One motor opens and shuts two air flaps behind an oven, and this upright shaft joins them. Heights are from the motor's mounting face.

The motor's shaft is 5 mm across and 20 mm long, with a flat 0.5 mm deep from height 4 upward. It gives 0.1 N m. Two horizontal ducts, 76.2 mm outside and 73.2 mm inside, have their axes at heights 72 and 235. A cool plate holds them there; the lower one draws in room air, and the upper one lets out the oven's. Their walls have 10.3 mm holes in which this shaft turns. Each duct gets a flap, a disc 71 mm across and 0.8 mm thick with two 3.4 mm holes, 15 mm above and below its centre. The flap must keep its gap to the bore at every angle.

A 4 mm stop stud stands 19 mm from the axis, to its right seen from the oven and 4.8 mm nearer the oven, and reaches height 16. Something on the shaft must meet it when the flaps are shut.

The air can reach 450 °C. We build 2,000 a year.

At 450 °C, with bare duct walls for bearings, plain drawn stainless 304 bar is the simple choice. It is 10 mm across, 0.3 mm under the holes, and needs no turning outside.

A flap screwed to the outside of a round shaft would swing off centre and rub. So the bar is milled away over 72 mm in each duct, down to 0.4 mm beyond its axis. The 0.8 mm disc then lies exactly on the axis and, cold and at the height drawn, keeps 1.1 mm from the bore at every angle. The flats end 0.6 mm inside the bore, so the shaft is still round where it runs in the walls. Two M3 threads in each flat hold the disc.

The shaft runs from height 8 to 280, just past the upper duct. Its lower end is reamed 5.05 mm, 14 mm deep, for the motor's shaft. An M3 thread 7 mm from that end takes a long screw. Its point bears on the motor's flat, and its head, at height 15, meets the stop stud.

Heat lifts the upper flap, since the shaft grows up from the motor while the ducts stay put. Take 450 °C in the upper duct, 100 °C in the lower one and below it, and an even fall between. At 18 millionths a degree, the 38, 87 and 102 mm of shaft under the flap's centre then grow by 0.29 + 0.40 + 0.15 = 0.84 mm, which would leave under 0.3 mm above the flap. So the shaft is clamped 0.4 mm lower on the motor than drawn, for which its socket has room. That leaves 0.7 mm below the flaps cold, and about as much above the upper one hot.

The part in FreeCAD (millimetres):

```python
"""Flap shaft. The motor's mounting face lies at z = 50, and y points away from the oven."""

import FreeCAD as App
import Part
from FreeCAD import Vector

X, Y = Vector(1, 0, 0), Vector(0, 1, 0)
SHROUD_T = 0.8
DUCT_ZS = (122, 285)
FLAP_SHAFT = 10
FLAP_SCREWS = (-15, 15)
FLAP_FLAT = 72
FLAP_SHAFT_Z = (58, 330)
STEPPER_SHAFT = (5, 20)


def flap_shaft_blank():
    (bottom, top), r, socket = FLAP_SHAFT_Z, FLAP_SHAFT / 2, STEPPER_SHAFT[0] / 2 + 0.025
    blank = Part.makeCylinder(r, top - bottom, Vector(0, 0, bottom))
    bore = Part.makeCylinder(socket, 14, Vector(0, 0, bottom))
    tip = Part.makeCone(socket, 0, 1.5, Vector(0, 0, bottom + 14))
    return blank.cut(bore).cut(tip)


part = flap_shaft_blank()
for z in DUCT_ZS:
    part = part.cut(Part.makeBox(2 * FLAP_SHAFT, FLAP_SHAFT, FLAP_FLAT, Vector(-FLAP_SHAFT, -SHROUD_T / 2, z - FLAP_FLAT / 2)))
    for d in FLAP_SCREWS:
        part = part.cut(Part.makeCylinder(3 / 2, 2 * FLAP_SHAFT, Vector(0, -FLAP_SHAFT, z + d), Y))
part = part.cut(Part.makeCylinder(3 / 2, FLAP_SHAFT, Vector(0, 0, FLAP_SHAFT_Z[0] + 7), X))

result = part.removeSplitter()
Part.show(result)
```
